Two horizontal rails join three face sheets into one long flap, which closes a bay 3,915 wide in a glass quench. u runs from the bay's loading end, heights from the floor with the flap shut.

- The sheets, 17 kg each, lie against the rails' fronts, with seams at u 1,305 and 2,610.
- The rails' middles are at heights 290 and 915.
- Hinges stand at u 970 and 3,080. Their arms meet the lower rail 30 behind the sheets' backs, and from below at height 275.
- Uprights, 40 wide, join the rails at the same two places, from height 305 to 900.
- Behind the last sheet's edge a fixed rib reaches from the bay's end back to u 3,895. The rails must miss it.
- Opened by 90 degrees, the flap lies level and is held only at hinges and uprights.
- Make 40 a year, both alike.

The open flap is the hard case: it lies level, and its ends stick out past the hinges. Sheets and rails weigh about 64 kg, so each rail carries 64 x 9.81 / 2 = 314 N over its length, or 0.081 N/mm. On the longer overhang, 940, that makes 0.081 x 940² / 2 = 36 N m.

Hollow section 30 x 30 x 2 in S235 has a section modulus of 1,810 mm3, so the stress is 20 N/mm2. The free end sags by about 2, little enough for the sheets to stay in line. The 30 also fills the space between sheets and hinge arms, and meets the uprights' ends.

One length of 3,855 runs behind all three sheets, so no joint falls on a seam. It ends 30 inside the bay at each end, 10 clear of the fixed rib.

The rail has no holes, since all its neighbours are welded on. It is only sawn, and is powder-coated with the flap.

CAD program (build123d, mm):

```python
"""Flap rail. It lies along x, with its middle at the origin: x = 0 is at u 1,957.5, and z = 0 at height 290 or 915."""

from build123d import *

MIDDLE_POST_X = (7925, 8030)
EXIT_POST_X = (11945, 12540)
QUENCH_BAY = EXIT_POST_X[0] - MIDDLE_POST_X[1]
FLAP_RAIL = (30, 30, 2)


def about(size, middle=0):
    return middle - size / 2, middle + size / 2


def hollow_section(section, x):
    """A cold-formed hollow section along x."""
    width, height, wall = section
    with BuildSketch(Plane.YZ.offset(x[0])) as sketch:
        RectangleRounded(width, height, 2 * wall)
        RectangleRounded(width - 2 * wall, height - 2 * wall, wall, mode=Mode.SUBTRACT)
    extrude(sketch.sketch, amount=x[1] - x[0])


section = FLAP_RAIL
x = about(QUENCH_BAY - 60)

with BuildPart() as piece:
    hollow_section(section, x)

result = piece.part
```
